One of two upright walls, inner faces 36 mm apart, forming the body of a racing quadcopter. 6,000 a year, left and right.

- Datum: y aft from the motors' middle, z up from the ground.
- Stands on a deck at z 20.5, with 14 mm tab slots at y ±31.
- M3 cross bars at (±31, 23.5), (-19, 63), (-5, 63), (-88, 62.4).
- M3 spacers for covers and stiffness: (-40, 71), (-16, 98.5), (54, 83.5), (-80, 71), (-95, 16), (26, 85).
- 1.5 mm cross plates with 14 mm tabs: battery tray, z 28.75, y -12 and 16; bulkhead, y -30.75, z 40.75; camera plate, (-97.3, 41.6), leaning 15 degrees. Top plate: 24 mm tab at (-2, 106), sloping 3 degrees.
- A 36 mm wide circuit board, y -30 to 6, z 75.5 to 77, must not touch. Nor must its four 6 mm dampers and their screws, at y -27.25 and 3.25, z 64.3 to 78.8, which reach 0.25 mm past the inner faces.
- Throttle leads climb the outer faces. Cable ties, each through two holes, keep them from the propellers: at (49, 28), lead at 45 degrees to the y axis, and (-49, 35), lead at 110 degrees.
- Landing: 30 N from the tray. Radio aerials are close by.

Everything inside hangs between two walls, so I want one flat piece that serves both sides. Phenolic laminate, 1.5 mm thick, insulates and doesn't shade the aerials. Routing cuts outline, holes and slots in one setting.

On edge the sheet is stiff, and the tray's 30 N is spread over two 14 x 1.5 mm tabs, under 1 MPa. The tab slots are 1.6 mm wide with round ends that pinch the tab's corners, so the cross plates can't rattle.

The circuit board is as wide as the gap, so a large window leaves its edges free. The window's lower edge rises to z 68 over the two bars at z 63, to keep material round their screws. At the deck the screw holes lie only 3 mm above the plate's edge, but the two deck tabs directly under them add material. The outline is about 166 x 104 mm, and its front drops ahead of the deck to reach the lowest spacer.

The model, in build123d:

```python
"""Side plate. Its x is the aircraft's y, and its y the height."""

from build123d import *

PLATE_T, ARM_T = 1.5, 3
POD_H = 16  # floor to the arms' underside
ARM_TOP = POD_H + ARM_T
DECK_Z = ARM_TOP
DECK_TOP = DECK_Z + PLATE_T
M3_HOLE = 3.2
SLOT_W = PLATE_T + 0.1  # takes a tab; PLATE_T is measured on each batch of sheet
TAB_L, TAB_PINCH = 14, 0.7  # a slot's round ends pinch its tab's corners, so that it can't rattle
RELIEF_R = 0.9  # at the root of a tab, for the cutter's radius
BAR = 6
FOOT_Y = 31  # the two on the deck; the side plates' tabs lie under their ends
SIDE_EDGE = [(56, DECK_TOP, 1), (52, 42, 20), (38, 62, 12), (39, 73, 6), (58, 77, 4), (61, 86, 6), (58, 96, 5), (40, 103.5, 40), (17, 108.5, 8), (8, 114.5, 5),
             (-19, 110.5, 3), (-22, 106, 3), (-47, 98, 30), (-77, 83, 40), (-100, 60, 30), (-106, 36, 30), (-100, 10.5, 5), (-91, 10.5, 5), (-80, DECK_TOP, 2)]
SIDE_WINDOW = [(-33, 64, 2), (-25.5, 64, 1), (-23, 68, 2), (-1, 68, 2), (1.5, 64, 1), (19, 64, 5), (19, 86, 5), (8, 94, 5), (-18, 92, 5), (-34, 77, 3)]
SIDE_SLOTS = [((-66, 55), 21, 8, 90), ((21, 100), 10, 6, 0), ((45, 93), 9, 5, 75)]  # middle, length, width, angle
SIDE_HOLE, SIDE_HOLE_D = (33, 51.5), 8
LEAD_TIES = {1: (49, 28, 45), -1: (-49, 35, 110)}  # of the rear and front throttle leads: y, z, the lead's angle
SHELL_POSTS = [(-40, 71), (-16, 98.5), (54, 83.5)]
NOSE_POSTS = [(-80, 71), (-95, 16)]
TIE_POST = (26, 85)  # above the way of the flight controller's USB plug
POSTS = [*SHELL_POSTS, *NOSE_POSTS, TIE_POST]
TOP_Z, TOP_SLOPE = 105.5, 3
TOP_TAB_Y, TOP_TAB_L = -2, 24  # long, for a push on the antenna
SHELF_Z = 66
FC_Y = -12
SHELF_BARS_Y = (FC_Y - 7, FC_Y + 7)
CAMERA_TILT = 15  # also the line on which the nose leaves its mould
CAMERA_UP, CAMERA_OUT = 15, 104  # the camera plate, across and along the line of sight
CAMERA_BAR_Y = 22.5
BATTERY = (35, 72, 22)
BATTERY_Y = 16
PAD = (20, 66, 2)
CRASH_PAD = (32, 20, 10)
BULKHEAD_Y = BATTERY_Y - BATTERY[1] / 2 - CRASH_PAD[2]
TRAY_Z, TRAY_TABS_Y = DECK_TOP + BAR + 1.5, (-12, 16)  # the strap passes between the tray and the bars
BATTERY_Z = TRAY_Z + PLATE_T + PAD[2]
BATTERY_TOP = BATTERY_Z + BATTERY[2]
TIE_HOLE, TIE_INSET = 3.2, 1  # a tie bears this far from the middle of its hole
LEAD_TIE_W = 4.4
TOP = Location((0, 0, TOP_Z), (TOP_SLOPE, 0, 0))
SIGHT = Rot(90 - CAMERA_TILT, 0, 0)  # z along the line of sight, y up the nose's face
CAMERA = SIGHT * Pos(0, CAMERA_UP, CAMERA_OUT)
BULKHEAD = Location((0, BULKHEAD_Y, (TRAY_Z + BATTERY_TOP) / 2), (90, 0, 0))
BARS = [*[Pos(0, side * FOOT_Y, DECK_TOP + BAR / 2) for side in (-1, 1)], *[Pos(0, y, SHELF_Z - BAR / 2) for y in SHELF_BARS_Y], CAMERA * Pos(0, CAMERA_BAR_Y, -BAR / 2)]


def at(frame, x=0, y=0, z=0):
    return (frame * Pos(x, y, z)).position


def outline(corners):
    """A sketch through corners (x, y, radius), given anticlockwise."""
    with BuildSketch() as sketch:
        Polygon(*[c[:2] for c in corners], align=None)
        for x, y, radius in corners:
            if radius:
                fillet(sketch.vertices().sort_by_distance((x, y, 0))[0], radius)
    return sketch.sketch


def tab(length=TAB_L):
    """A tab that stands out along +x from an edge on x = 0."""
    with BuildSketch() as sketch:
        Rectangle(2 * PLATE_T, length)
        chamfer(sketch.vertices().group_by(Axis.X)[-1], 0.3)
    return sketch.sketch


def reliefs(length=TAB_L):
    with BuildSketch() as sketch:
        with GridLocations(0, length + 2 * RELIEF_R, 1, 2):
            Circle(RELIEF_R)
    return sketch.sketch


def tab_slot(length=TAB_L):
    """The slot for a tab, along y."""
    with BuildSketch() as sketch:
        SlotCenterToCenter(length - TAB_PINCH, SLOT_W, rotation=90)
    return sketch.sketch


def tie_holes(width):
    """Two holes along y, for a tie round something of that width."""
    with BuildSketch() as sketch:
        with GridLocations(0, width + 2 * TIE_INSET, 1, 2):
            Circle(TIE_HOLE / 2)
    return sketch.sketch


edge, window, lug, relief, slot, top_slot = outline(SIDE_EDGE), outline(SIDE_WINDOW), tab(), reliefs(), tab_slot(), tab_slot(TOP_TAB_L)
holes, flat = tie_holes(LEAD_TIE_W), lambda point, angle: Location((point.Y, point.Z), angle)
with BuildPart() as plate:
    with BuildSketch():
        add(edge)
        with Locations(*[Location((y, DECK_TOP), -90) for y in (-FOOT_Y, FOOT_Y)]):
            add(lug)
            add(relief, mode=Mode.SUBTRACT)
        add(window, mode=Mode.SUBTRACT)
        for middle, length, width, angle in SIDE_SLOTS:
            with Locations(middle):
                SlotOverall(length, width, rotation=angle, mode=Mode.SUBTRACT)
        with Locations(SIDE_HOLE):
            Circle(SIDE_HOLE_D / 2, mode=Mode.SUBTRACT)
        with Locations(flat(at(TOP, 0, TOP_TAB_Y, PLATE_T / 2), 90 + TOP_SLOPE)):
            add(top_slot, mode=Mode.SUBTRACT)
        with Locations(flat(at(CAMERA, z=PLATE_T / 2), -CAMERA_TILT), flat(at(BULKHEAD, z=PLATE_T / 2), 0), *[Location((y, TRAY_Z + PLATE_T / 2), 90) for y in TRAY_TABS_Y]):
            add(slot, mode=Mode.SUBTRACT)
        with Locations(*[Location((y, z), angle) for y, z, angle in LEAD_TIES.values()]):
            add(holes, mode=Mode.SUBTRACT)
        with Locations(*POSTS, *[flat(bar.position, 0) for bar in BARS]):
            Circle(M3_HOLE / 2, mode=Mode.SUBTRACT)
    extrude(amount=PLATE_T)

result = plate.part
```
